This is the body of a vacuum pad that grips wet stone slabs; this hand goes on the front right and back left corners of a four-pad lifter. We build 300 lifters a year, so 600 plates.

Positions are from the pad's centre, seen from above:
- Below: a sponge seal ring, 509 x 309 mm outside with corners of radius 55 mm, 20 mm wide and 10 mm thick. It is glued on and must not creep outward.
- Inside the ring: a 4.76 mm grid held by six M5 x 12 countersunk screws, at 0 and ±200 mm along, ±105 mm across.
- Above: four M10 studs at ±100 and ±50 mm, each with an O-ring 10 x 1.5 under its 17 mm hexagon, round a plain collar 10 mm across and 1.5 mm long.
- Hose: a G1/4 tail, 128 mm to the left and 106 mm toward the near long edge.

A flat slab pulls with 2.45 kN. Nothing may leak, since the pad must hold for five minutes without air. The whole lifter must stay under 160 kg.

Every hole is a possible leak, and that decides the thickness. The six M5 holes are blind. With 8.5 mm of thread, run-out and drill point each goes about 11.4 mm deep. Plate of 15.88 mm less a 3 mm pocket leaves 12.9 mm, so 1.5 mm of metal closes each hole. With 12.7 mm plate they would break through.

The pocket leaves a rim 5 mm wide round the seal, which stops it from creeping outward. The plate is therefore 520 x 320 mm, with corners of radius 60 mm.

The M10 threads do go through, so each has a seat 14 mm across and 1.2 mm deep on top, which squeezes the 1.5 mm O-ring to 1.2 mm. The stud's collar is 0.3 mm longer than the seat is deep. If the thread began at the seat's floor, the collar would land on it, hold the hexagon 0.3 mm off the plate and leave the O-ring loose. So the mouth of each M10 thread is opened to 10.2 mm across, 0.5 mm deep below the seat, which leaves 0.2 mm free under the collar. The hose's G1/4 thread also goes through, where air must pass.

In 6061-T6 the plate weighs about 5.7 kg. Steel would make it nearly 17 kg, and there are four pads to a lifter. The blank is laser-cut, then pocket, seats and the mouths below them are milled and the threads cut. Upper edges are rounded to 3 mm.

The model, in FreeCAD:

```python
"""Right pad plate."""

import FreeCAD as App
import Part
from FreeCAD import Vector

PLATE_16 = 15.88
G14 = 13.16  # ISO 228 G1/4
PITCH = {5: 0.8}
CORE = {m: round(m - pitch, 1) for m, pitch in PITCH.items()}  # tap drills
RUN_OUT, POINT = 2, 0.3  # pitches drilled beyond a thread; a drill's point, in diameters
UP = Vector(0, 0, 1)
DOWN = Vector(0, 0, -1)
PAD_L, PAD_W, PAD_R, PAD_EDGE_R = 520, 320, 60, 3
PAD_RIM = 5
PAD_POCKET = 3
PORT_X, PORT_Y = 128, 106
STUDS = [(x, y) for x in (-100, 100) for y in (-50, 50)]
LIMITER_SCREWS = [(x, y) for x in (-200, 0, 200) for y in (-105, 105)]
LIMITER_THREAD = 8.5
SPACER_THREAD = 10
SPACER_SEAT_D = 14
SPACER_SEAT = 1.2
SPACER_MOUTH_D, SPACER_MOUTH = 10.2, 0.5  # the stud's collar reaches 0.3 below the seat


def drill(shape, d, start, way, depth):
    return shape.cut(Part.makeCylinder(d / 2, depth, Vector(*start), way))


def blind(shape, d, start, way, depth):
    """A hole that ends in the drill's point."""
    shape = drill(shape, d, start, way, depth)
    return shape.cut(Part.makeCone(d / 2, 0, POINT * d, Vector(*start) + way * depth, way))


def tap(shape, m, start, way, depth):
    """A blind thread with its tap drill."""
    shape = drill(shape, m, start, way, depth)
    return blind(shape, CORE[m], start, way, depth + RUN_OUT * PITCH[m])


def slab(w, h, r, z0, z1):
    box = Part.makeBox(w, h, z1 - z0, Vector(-w / 2, -h / 2, z0))
    corners = [e for e in box.Edges if abs(e.Length - (z1 - z0)) < 1e-6]
    return box.makeFillet(r, corners)


hand = -1

top = PLATE_16 - PAD_POCKET
plate = slab(PAD_L, PAD_W, PAD_R, -PAD_POCKET, top)
plate = plate.makeFillet(PAD_EDGE_R, [e for e in plate.Edges if e.CenterOfMass.z > top - 1e-3])
plate = plate.cut(slab(PAD_L - 2 * PAD_RIM, PAD_W - 2 * PAD_RIM, PAD_R - PAD_RIM, -PAD_POCKET, 0))
plate = drill(plate, G14, (hand * PORT_X, -PORT_Y, 0), UP, top)
for x, y in STUDS:
    plate = drill(plate, SPACER_THREAD, (x, y, 0), UP, top)
    plate = drill(plate, SPACER_SEAT_D, (x, y, top), DOWN, SPACER_SEAT)
    plate = drill(plate, SPACER_MOUTH_D, (x, y, top), DOWN, SPACER_SEAT + SPACER_MOUTH)
for x, y in LIMITER_SCREWS:  # blind, so that they can't leak
    plate = tap(plate, 5, (x, y, 0), UP, LIMITER_THREAD)

result = plate
Part.show(result)
```
